Lamps inside a toy dog make its head and back glow. This is the left half of the shell over them. x runs back from the nose, y out from the centre plane, z up from the floor.

- It lies in a seat 1.4 deep in the body's skin and finishes flush. The main corners of the seat's rounded edge lie at x, z: 8, 63.7; 17.4, 62.6; 20.7, 58; 19.9, 48.6; 24, 43.5; 39, 37; 48.6, 30; 56.6, 39.4; 68.5, 39.8; 88, 25.5. Its floor laps 1.2 under the cover. The body's collar, a bead about 3 wide and 0.5 proud round the neck, runs on across the cover at the nape.
- A mirrored right cover meets it at y 0; the seam must align itself and not glow as a bright line.
- Ear: an oblong boss, 5.6 along x by 7.6 along z, at x 27.6, z 52.3. The ear's inner face lies at y 21 at z 50, leaning out 0.1 per mm of height.
- Tail: a 4.2 square neck between the covers, through x 76.4, z 40.5, leaning back 39 degrees, with a flange 7 across whose upper face lies 2 below that point.
- Loads with the right cover: 110 N down, 70 N on the tail.
- 200,000 a year.

Light has to come through, so I use a translucent grade of ABS, injection moulded in a tool that opens sideways. The wall is 1.35 mm, which leaves 0.05 mm of the seat's depth for cement.

At the seam two 1.4 mm pins, 2 mm long, line up the halves. Along most of the seam a lip reaches 0.8 mm across, so light has no straight way out there. It stops short of the pins and the tail.

The ear's face stands well off the head, so a round swelling grows out to meet it, hollowed to a 1.2 mm wall at its sides and 2.4 mm behind the ear's face. Its hole is 5.8 x 7.8 mm, 0.1 mm clear of the boss all round.

A ring, 9 mm across and 3.2 mm thick, surrounds the tail's root. Each cover has half of a 4.4 mm square hole there, and a solid seat under it for the flange. At 70 N the flange presses on that seat with about 3.5 MPa. The tail is laid in before the covers close, and needs no fastener.

CAD program (build123d, mm):

```python
"""Left cover. The dog's left is -y here: what the brief gives as y 21 lies at y -21."""

import math
from functools import cache
from build123d import *

WALL = 1.2
LEDGE = 1.0
DRAFT = 1.0
RIB_DRAFT = 0.7
LEAN = 0.02  # the slope of all sculpted faces where they reach their parting line
GLUE = 0.05  # cement line
FIT = 0.1
SIDE = Plane.XZ  # side outlines are drawn here; its offsets run out to the left
FAR = 32  # beyond the left side of the dog
MASSES = {
    "skull": (26, 53.2, 17.5, 18.5, 17.6, 0, 2, 0, 0, 0, 0),
    "muzzle": (7.8, 49.9, 8, 10, 7, 12, 3.4, 0.3, 0, 0, 4),
    "jaw": (16.2, 44.8, 15, 11.7, 10, -24, 2.1, 0.2, 0.1, 0, 7),
    "neck": (29.5, 40, 15.3, 13.2, 11.5, 18, 2.3, 0, 0.05, 0, 4),
    "chest": (29.3, 21.3, 17.8, 16, 17, -17, 2.5, -0.05, -0.1, 0, 3),
    "barrel": (49.5, 23.5, 23.5, 15.2, 17.4, 0, 3.1, 0.05, -0.1, 0, 5),
    "rump": (64.2, 26.5, 17.5, 16.3, 18.7, 0, 2.35, 0.15, 0.05, 0, 7),
    "shoulder": (35.3, 21.8, 10.3, 9.5, 9.3, 0, 2.2, 0, 0, 11.5, 4.5),
    "hip": (64.3, 23.8, 12.8, 11.5, 12.3, 0, 2.2, 0, 0, 11, 4),
}
STATIONS = [
    (-0.5, 56.5, -2.5, 52), (3, 56, -0.3, 48), (6, 57, 2, 43.5), (9.5, 59.5, 5, 41), (13, 65, 8, 39.3), (20, 70, 10.5, 38),
    (29, 70.5, 12.3, 37), (37.5, 66.5, 13.5, 36), (42.5, 59, 14.3, 35), (43.5, 51.5, 14.7, 33), (44.3, 46, 14, 30), (45.3, 43.8, 12, 24),
    (46.3, 42.6, 11.7, 16), (47.3, 42, 16.5, 8.5), (48.3, 41.7, 26, 4.5), (49.5, 41.6, 36, 4.5), (51.5, 41.9, 45.5, 6), (56, 43.3, 55, 6),
    (62, 45, 65, 7), (67, 45.2, 74, 11), (71, 44.3, 80.5, 19), (74, 43, 82, 28), (76, 42, 81, 35.5), (77.5, 43.5, 81, 40.5),
]
SKIN_STEPS, SKIN_POINTS = 3, 24  # sections between two stations; spans of a section
COLLAR = (14, 31.2, 0.17, 0.0098)  # its middle line from the side: x and z at the throat, slope, and how the slope grows
COLLAR_W, COLLAR_PROUD = 3.2, 0.5
COVER_LINE = [(8, 63.7, 0), (13.6, 63.2, 20), (17.4, 62.6, 3), (20.7, 58, 2), (19.1, 53.6, 7), (19.9, 48.6, 6), (24, 43.5, 12), (39, 37, 20),
              (48.6, 30, 6), (56.6, 39.4, 8), (68.5, 39.8, 20), (88, 25.5, 0), (95, 25.5, 0), (95, 80, 0), (8, 80, 0)]
RECESS = 1.4  # depth of the cover's seat in the body
SEAT_T, LAP = 1.8, 1.2  # thickness of that seat's floor, and how far it laps under the cover
LIP, LIP_L = (0.75, 1.3), 0.8  # the left cover's lip at the centre seam: between which depths it lies, and its reach
EAR_SEAT, EAR_SEAT_Z, EAR_SPLAY = 21, 50, 0.1  # the ear's inner face at that height, and its slope
MOUND = (27.6, 52.3)  # the swelling under the ear
MOUND_PROFILE = [(7.7, 13), (7.7, 15.5), (7.2, 18.2), (5.8, 20.6), (3.6, 22.6)]  # radius, distance from the centre plane
EAR_BOSS, EAR_BOSS_L = (5.6, 7.6), 2.4  # the hollow, oblong boss that holds an ear: along x and z, and its depth in the cover
TAIL_RING = (76.4, 40.5, 39, 4.5, 3.2)  # x, z, lean from upright, radius, thickness
TAIL_NECK = 4.2
TAIL_SEAT = 2
TAIL_FLANGE_D = 7
COVER_DOWELS = [(27, 68.2), (64, 42.8)]
DOWEL_D, DOWEL_L, DOWEL_BOSS_D, DOWEL_BOSS_L = 1.4, 2, 3.2, 12
PLAY = 0.2


def height_over_skin(x, out, z):
    """How far a point, out from the centre plane, lies outside the blended masses."""
    total = None
    for cx, cz, rx, ry, rz, tilt, n, flare_along, flare_up, off, blend in MASSES.values():
        c, s = math.cos(math.radians(tilt)), math.sin(math.radians(tilt))
        along, up = ((x - cx) * c + (z - cz) * s) / rx, ((z - cz) * c - (x - cx) * s) / rz
        width = ry * math.exp(flare_along * along + flare_up * up)
        u, v, w = abs(along) + 1e-9, max(out - off, 0) / width, abs(up)
        size = (u**n + v**n + w**n) ** (1 / n)
        own = (size - 1) * size ** (n - 1) / math.hypot(u ** (n - 1) / rx, v ** (n - 1) / width, w ** (n - 1) / rz)
        total = own if total is None else min(total, own) - max(blend - abs(total - own), 0) ** 3 / (6 * blend**2)
    return total + LEAN * out


def crossing(function, inside, outside):
    """Where the function passes through zero between two values."""
    for _ in range(18):
        middle = (inside + outside) / 2
        inside, outside = (middle, outside) if function(middle) < 0 else (inside, middle)
    return inside


def between(rows, t):
    """The row at t, on the cubic B-spline that the rows steer; t = 0 lies at the second row."""
    i = min(int(t), len(rows) - 4)
    f = t - i
    weights = ((1 - f) ** 3, 3 * f**3 - 6 * f**2 + 4, -3 * f**3 + 3 * f**2 + 3 * f + 1, f**3)
    return [sum(w * v for w, v in zip(weights, column)) / 6 for column in zip(*rows[i:i + 4])]


def lofted(sections, parting):
    """A smooth solid through half sections, which run on a little past the parting plane and are cut off there."""
    wires = []
    for points in sections:
        middle = (points[0] + points[-1]) / 2
        ends = [p + (Vector(0, 1, 0) + (p - middle).normalized() * LEAN) * (p - q).length for p, q in ((points[0], points[1]), (points[-1], points[-2]))]
        curve = Edge.make_spline([ends[0], *points, ends[1]], parameters=list(range(len(points) + 2)))
        wires.append(Wire([curve, Edge.make_line(ends[1], ends[0])]))
    return Solid.make_loft(wires).split(parting, Keep.TOP)


@cache
def skin(depth=0.0):
    """The left half of head, neck and torso, at a depth under the outer face."""
    rows = [STATIONS[0], *STATIONS, STATIONS[-1]]
    spans = len(STATIONS) - 1

    def section(t):
        xa, za, xb, zb = between(rows, t)
        return Vector(xa + xb, 0, za + zb) / 2, Vector(xa - xb, 0, za - zb).normalized()

    def outside(p):
        return height_over_skin(p.X, -p.Y, p.Z) + depth

    first, last = (crossing(lambda t: outside(section(t)[0]) + 0.03, spans / 2, end) for end in (0, spans))
    count = spans * SKIN_STEPS
    places = [first + (last - first) * k / count for k in (0, 0.15, 0.5, *range(1, count), count - 0.5, count - 0.15, count)]
    sections = []
    for t in places:
        centre, up = section(t)
        turns = [math.pi * k / SKIN_POINTS for k in range(SKIN_POINTS + 1)]
        rays = [(up.X * math.cos(a), math.sin(a), up.Z * math.cos(a)) for a in turns]
        x, _, z = centre
        reach = [crossing(lambda r: height_over_skin(x + r * u, r * v, z + r * w) + depth, 0, FAR) for u, v, w in rays]
        sections.append([Vector(x + r * u, -r * v, z + r * w) for r, (u, v, w) in zip(reach, rays)])
    return lofted(sections, SIDE)


def seat_plane(seat, splay=0.0):
    """The plane on which a limb lies."""
    return Plane((0, -seat, EAR_SEAT_Z), x_dir=(1, 0, 0), z_dir=(0, -1, -splay))


def outline(corners, grow=0.0, kind=Kind.ARC):
    """A closed outline from corners (u, v, radius), grown all round."""
    with BuildSketch() as sketch:
        Polygon(*[c[:2] for c in corners], align=None)
        for u, v, radius in corners:
            if radius:
                fillet(sketch.vertices().sort_by_distance((u, v, 0))[0], radius)
        if grow:
            offset(amount=grow, kind=kind)
    return sketch.sketch


def drawn(sketch, plane, start, end, taper=0.0):
    """An outline drawn square to a plane, from start, where it has its size, to end; a positive taper narrows it."""
    with BuildPart() as part:
        with BuildSketch(plane.offset(start)):
            add(sketch)
        extrude(amount=end - start)
        if taper:
            draft(part.faces().filter_by(plane, reverse=True), plane.offset(start), math.copysign(1, end - start) * taper)
    return part.part


def across(sketch, start=-1.0, end=FAR, taper=0.0):
    """A side outline drawn out to the left, between two distances from the centre plane."""
    return drawn(sketch, SIDE, start, end, taper)


def rod(base, d, length, taper):
    """A round post on a plane, d across there; a positive taper narrows it."""
    return Solid.make_cone(d / 2, d / 2 - length * math.tan(math.radians(taper)), length, base) if taper else Solid.make_cylinder(d / 2, length, base)


def post(at, d, start, end, taper=DRAFT):
    """A round post along y, between two distances out to the left, d across at its start."""
    return rod(Plane((at[0], -start, at[1]), z_dir=(0, start - end, 0)), d, abs(end - start), taper)


def about(middle, size):
    return middle - size / 2, middle + size / 2


def rectangle(u, v, radius=0.0):
    """An outline over two spans."""
    with BuildSketch() as sketch, Locations((sum(u) / 2, sum(v) / 2)):
        RectangleRounded(abs(u[1] - u[0]), abs(v[1] - v[0]), radius) if radius else Rectangle(abs(u[1] - u[0]), abs(v[1] - v[0]))
    return sketch.sketch


def block(x, y, start, end, taper=0.0, radius=0.0):
    """A block over the spans x and y, drawn along z."""
    return drawn(rectangle(x, y, radius), Plane.XY, start, end, taper)


def collar():
    """The bead round the neck, lofted through arches that stand on the skin."""
    x0, z0, slope, bend = COLLAR
    sections = []
    for degrees in range(-15, 196, 15):
        way = Vector(-math.cos(math.radians(degrees)), -math.sin(math.radians(degrees)), 0)

        def on_skin(up):
            def place(r):
                x = MASSES["neck"][0] + r * way.X
                return Vector(x, r * way.Y, z0 + slope * (x - x0) + bend * (x - x0) ** 2 + up)
            return place(crossing(lambda r: height_over_skin(place(r).X, abs(place(r).Y), place(r).Z), 0, FAR))

        low, high = on_skin(-COLLAR_W / 2), on_skin(COLLAR_W / 2)
        middle, up = (low + high) / 2, (high - low).normalized()
        out = (way - up * way.dot(up)).normalized()
        arch = [middle + up * (u * COLLAR_W / 2) + out * (v * COLLAR_PROUD) for u, v in ((-1.3, -2), (-0.95, 0), (-0.5, 0.8), (0, 1), (0.5, 0.8), (0.95, 0), (1.3, -2))]
        sections.append(Wire([Edge.make_spline(arch, parameters=list(range(len(arch)))), Edge.make_line(arch[-1], arch[0])]))
    return Solid.make_loft(sections).split(SIDE, Keep.TOP)


@cache
def collared_skin():
    with BuildPart() as part:
        add(skin())
        add(collar())
    return part.part


def dowels(places, right):
    """Posts at the centre seam, and what is added to the left ones (pins) or cut from the right ones (holes)."""
    posts = [post(at, DOWEL_BOSS_D, 0, DOWEL_BOSS_L, -RIB_DRAFT) for at in places]
    ends = [post(at, DOWEL_D + PLAY, -0.5, DOWEL_L + 0.4, 0) if right else post(at, DOWEL_D, 0, -DOWEL_L, 3) for at in places]
    return posts, ends


def ear_mound(depth=0.0):
    with BuildPart() as part:
        with BuildSketch(Plane.XY.offset(MOUND[1])):
            with BuildLine():
                points = [(MOUND[0] + r - depth, -out + depth * (k > 1) / 2) for k, (r, out) in enumerate(MOUND_PROFILE)]
                Spline(*points)
                Polyline(points[-1], (MOUND[0], points[-1][1]), (MOUND[0], points[0][1]), points[0])
            make_face()
        revolve(axis=Axis((MOUND[0], 0, MOUND[1]), (0, 1, 0)))
        split(bisect_by=seat_plane(EAR_SEAT - depth * 2, EAR_SPLAY), keep=Keep.BOTTOM)
    return part.part


def ear_boss_outline(grow=0.0):
    with BuildSketch() as sketch, Locations(MOUND):
        SlotOverall(EAR_BOSS[1] + 2 * grow, EAR_BOSS[0] + 2 * grow, rotation=90)
    return sketch.sketch


def tail_root():
    """The middle of the ring at the tail's root, with z along the tail."""
    x, z, lean, _, _ = TAIL_RING
    return Location((x, 0, z), (0, lean, 0))


def tail_ring():
    radius, thick = TAIL_RING[3:]
    with BuildPart() as part:
        with Locations(tail_root()):
            Cylinder(radius, thick, rotation=(0, 0, 90))
        fillet(part.edges().filter_by(GeomType.CIRCLE), thick * 0.4)
        split(bisect_by=SIDE)
    return part.part


def tail_neck(grow=0.0):
    span = about(0, TAIL_NECK + 2 * grow)
    return tail_root() * block(span, span, -TAIL_SEAT - WALL / 2, TAIL_RING[4] / 2 + WALL / 2, 0, LEDGE + grow)


@cache
def cover_outside():
    with BuildPart() as part:
        add(collared_skin())
        add(across(outline(COVER_LINE, -GLUE)), mode=Mode.INTERSECT)
        add(ear_mound())
        add(tail_ring())
    return part.part


@cache
def cover_inside():
    flange_seat = tail_root() * block(about(0, TAIL_FLANGE_D + PLAY), (0, -DOWEL_BOSS_L), -TAIL_SEAT, 0)
    with BuildPart() as part:
        add(skin(RECESS - GLUE))
        add(ear_mound(WALL))
        add([*dowels(COVER_DOWELS, False)[0], flange_seat], mode=Mode.SUBTRACT)
        add([across(ear_boss_outline(FIT), EAR_SEAT - 2 * EAR_BOSS_L, EAR_SEAT + WALL), tail_neck(FIT)])
    return part.part


@cache
def cover():
    with BuildPart() as part:
        add(cover_outside())
        add(cover_inside(), mode=Mode.SUBTRACT)
    return part.part


def seam_lip(right):
    """The left cover's lip, or the rebate for it in the right one. Both stop short of the dowels and the tail."""
    section = lambda depth: SIDE.to_local_coords(skin(depth).faces().filter_by(SIDE)[0])
    room = PLAY * right
    with BuildSketch() as band:
        add(section(LIP[0] - GLUE * right))
        add(section(RECESS + SEAT_T if right else LIP[1]), mode=Mode.SUBTRACT)
        add(outline(COVER_LINE, room - LAP), mode=Mode.INTERSECT)
        for at, radius in (*[(at, DOWEL_BOSS_D) for at in COVER_DOWELS], (TAIL_RING[:2], TAIL_RING[3] + WALL)):
            with Locations(at):
                Circle(radius - room, mode=Mode.SUBTRACT)
    return across(band.sketch, -0.5, LIP_L + FIT) if right else across(band.sketch, 0, -LIP_L)


def cover_seam(right):
    return [*dowels(COVER_DOWELS, right)[1], *seam_lip(right).solids()]


right = False

with BuildPart() as part:
    add(cover())
    add(cover_seam(right), mode=Mode.SUBTRACT if right else Mode.ADD)
    if right:
        mirror(about=SIDE, mode=Mode.REPLACE)

result = part.part
```
